Three motor and signal leads and one vacuum tube, each 4 mm thick, run side by side at 5 mm pitch up a flat pillar, and later under a moving column. At four places per robot (at one, only a lead and the tube) something has to hold them to a flat metal face so that they can't creep lengthwise while the rest of the loop rolls up and down. The tube must stay open and the leads' jackets whole.

Each face is 40 mm wide and has two M4 threads, 15 mm to either side of the bundle's middle. At the pillar, the column passes 23.5 mm in front of the face. The load is only the cables' weight and the tug of the loop. It is a cleanroom machine, so nothing may shed. Make 1200 a year.

Four 4 mm lines at 5 mm pitch are 19 mm wide, so one straight groove of 20 mm takes them all. It is 3.6 mm deep: when the block is screwed down to the face, each line is squeezed by 0.4 mm. That grips it, and leaves the tube open.

The block is 40 mm wide like its seat, 14 mm along the cables and 8 mm thick, with 4.4 mm left over the groove. Two 4.5 mm holes, 30 mm apart, take the M4 screws outside the groove. With 4 mm screw heads it stands 12 mm proud, about half the room in front of the column.

I mill it from acetal, which is softer than metal on the jackets and needs no coating that could flake. The shape is a bar with one groove and two holes, so even 1200 a year don't call for a mould.

The model, in CadQuery:

```python
"""Loop clamp."""

import cadquery as cq

PILLAR_W = 40
CLAMP_T = 8
CLAMP_H = 14
CLAMP_SPAN = 30
CLAMP_GROOVE = (20, 3.6)
NO_2, NO_4, QUARTER = 2.18, 2.84, 6.35
THREADS = {NO_2: (0.454, 1.75, 2.5, 4.2), 2.5: (0.45, 2.05, 2.9, 5), NO_4: (0.635, 2.25, 3.2, 5.5), 3: (0.5, 2.5, 3.4, 6),
           4: (0.7, 3.3, 4.5, 8), 5: (0.8, 4.2, 5.5, 9.5), 6: (1, 5, 6.6, 11), QUARTER: (1.27, 5.1, 6.8, 11)}
ON_FLOOR = (True, True, False)


def across(width):
    return -width / 2, width / 2


result = (
    cq.Workplane("XY")
    .box(CLAMP_H, PILLAR_W, CLAMP_T, centered=ON_FLOOR)
    .cut(cq.Workplane("XY").box(CLAMP_H, *CLAMP_GROOVE, centered=ON_FLOOR))
    .faces(">Z")
    .workplane(origin=(0, 0, 0))
    .pushPoints([(0, y) for y in across(CLAMP_SPAN)])
    .hole(THREADS[4][2])
)
```
